Two sliders move apart when one hand screw is turned, since half of it has a left-hand thread and half a right-hand one. This part drives the left-hand slider.

- Screw: steel, M16 x 2 left-hand, turned by hand for setting only.
- Slider: a steel block with a 24 mm H7 bore, 60 mm deep. The part enters from its inner face and must neither turn nor pull out.
- A steel collar on the screw is the inner end stop. It must meet this part 5 mm in front of the slider's face.
- A beam passes 17 mm from the screw's axis.
- The right-hand counterpart has a 30 mm flange. A fitter must be able to tell the two apart.
- Load: 177 N, 25 times a minute, pushing the slider along the screw toward the collar.
- Supply 30 a year.

Bronze on a steel screw runs without seizing and needs little oil, so the nut is turned from phosphor bronze bar, threaded M16 left-hand right through its 27 length. About 12 full turns share 177 N, which is some 0.3 MPa on the flanks.

The body is 24 across with 0.06 of press fit and goes 22 into the slider. Pressing it in holds it against turning without a screw or key. It also closes the thread by up to 0.05, while an M16 thread in 6H/6g may have as little as 0.038 of play, so an M16 left-hand tap is run through again once the nut sits in the slider.

A flange 5 thick rests on the slider's face. It takes the load and forms the stop for the collar. At 29 across it clears the beam by 2.5. It is also 1 smaller than the right-hand nut's flange, so a caliper tells the two apart before they are pressed in. Chamfers of 0.8 lead it into the bore.

The part in build123d (millimetres):

```python
"""Left spread nut."""

from build123d import *

LEAD_IN = 0.8
PRESS = {14: 0.04, 18: 0.05, 22: 0.05, 24: 0.06, 30: 0.06, 32: 0.07, 40: 0.07}  # on a bush, by its seat
SPREAD_M = 16
SPREAD_NUT_D, SPREAD_NUT_L, SPREAD_FLANGE_D, SPREAD_FLANGE_T = 24, 22, 30, 5


def section(*points):
    """Half section of a round piece, as (radius, z)."""
    return Face(Wire.make_polygon([(r, 0, z) for r, z in points]))


def ends(part):
    circles = part.edges().filter_by(GeomType.CIRCLE).group_by(Axis.Z)
    return circles[0] + circles[-1]


bore = SPREAD_M
seat_d = SPREAD_NUT_D
seat_l = SPREAD_NUT_L
collar_d = SPREAD_FLANGE_D - 1
collar_h = SPREAD_FLANGE_T

r, s, c = bore / 2, (seat_d + PRESS[seat_d]) / 2, collar_d / 2
with BuildPart() as part:
    revolve(section((r, -seat_l), (s, -seat_l), (s, 0), (c, 0), (c, collar_h), (r, collar_h)), Axis.Z)
    chamfer(ends(part), LEAD_IN)

result = part.part
```
